Each headlamp of a toy truck needs a cover that glows orange and carries its light source. Heights are measured outward from the body face behind the lamp.

- The lamp housing's front wall lies between 9.5 and 11.5 mm, with a window of 10.9 × 31.8 mm.
- Behind that wall the housing is 13 mm wide. From the window's centre it is free for 16.8 mm upward and 21 mm downward.
- The housing is screwed down onto the body face after the cover is in.
- The light is a 3 mm LED, 4.1 mm tall above a 3.8 mm flange that is 1 mm thick. Its leads leave to the rear, and it is glued in.
- A child may press on the cover with 60 N, and must not be able to pull it out.
- Dry indoor use, up to 40 °C.
- 200,000 a year.

Light has to pass and the colour has to last, so the cover is moulded in translucent orange PS.

Its face is 10.4 × 31.3 mm, which leaves about 0.25 mm round it in the window. It stands 0.8 mm proud, with bevelled edges that give fingers little to grip. The front is 1.4 mm thick and the sides 1.3 mm.

No screw or glue holds it in the housing. Two legs at the ends reach 0.65 mm past the window's edge, so they catch behind the front wall. They run 9.5 mm back to the body face, so the closed housing traps them and a push goes through them into the body.

Between the legs the cover is a beam, and the depth of its sides lets it bear the child's push. 60 N just beside the socket, 12 mm from one leg and 17.3 mm from the other, bends it with 60 × 12 × 17.3 / 29.3 = 425 N mm. Sides that ended 8.5 mm above the body face would leave a section modulus of 8.2 mm³ and a stress of 52 MPa, and PS breaks at about 45 MPa. So the sides run back to 6 mm above it, level with the socket's end. That gives 22.7 mm³ and 19 MPa.

A socket with a 3.1 mm hole centres the LED. It ends 6 mm above the body face, where the LED's flange seats and leaves room for the leads.

The part in CadQuery (millimetres):

```python
"""Lens."""

from math import radians, tan
import cadquery as cq

LEAST_DRAFT = 0.6
LAMP_H = 11.5
LENS_SIZE = (10.4, 31.3)
LENS_H = 12.3
LED_D, LED_SEAT = 3, 6

shoulder = LAMP_H - 2
lens = (
    cq.Workplane("XY", origin=(0, 0, shoulder - 1))
    .rect(*LENS_SIZE)
    .extrude(LENS_H - shoulder + 1, taper=LEAST_DRAFT)
    .faces(">Z")
    .edges()
    .chamfer(0.8)
)
# the sides run back level with the socket's end, to bear a push between the legs
skirt = (
    cq.Workplane("XY", origin=(0, 0, shoulder - 1))
    .rect(*LENS_SIZE)
    .extrude(LED_SEAT - shoulder + 1, taper=LEAST_DRAFT)
)
cavity = (
    cq.Workplane("XY", origin=(0, 0, LED_SEAT))
    .rect(*[size - 2.6 for size in LENS_SIZE])
    .extrude(LENS_H - 1.4 - LED_SEAT, taper=LEAST_DRAFT)
)
lens = lens.union(skirt).cut(cavity)

# legs, trapped between lamp housing and body
legs = (
    cq.Workplane("XY", origin=(0, 0, shoulder))
    .pushPoints([(0, s * (LENS_SIZE[1] / 2 - 0.1)) for s in (-1, 1)])
    .rect(7, 2)
    .extrude(-shoulder, taper=LEAST_DRAFT)
)
lens = lens.union(legs)

# socket for a 3 mm LED
high = LENS_H - 1.4 - LED_SEAT
tip_r = (LED_D + 2.4) / 2
socket = cq.Workplane(
    obj=cq.Solid.makeCone(
        tip_r, tip_r + high * tan(radians(LEAST_DRAFT)), high, cq.Vector(0, 0, LED_SEAT)
    )
)
bore = cq.Workplane("XY", origin=(0, 0, LED_SEAT)).circle((LED_D + 0.1) / 2).extrude(high)

result = lens.union(socket).cut(bore)
```
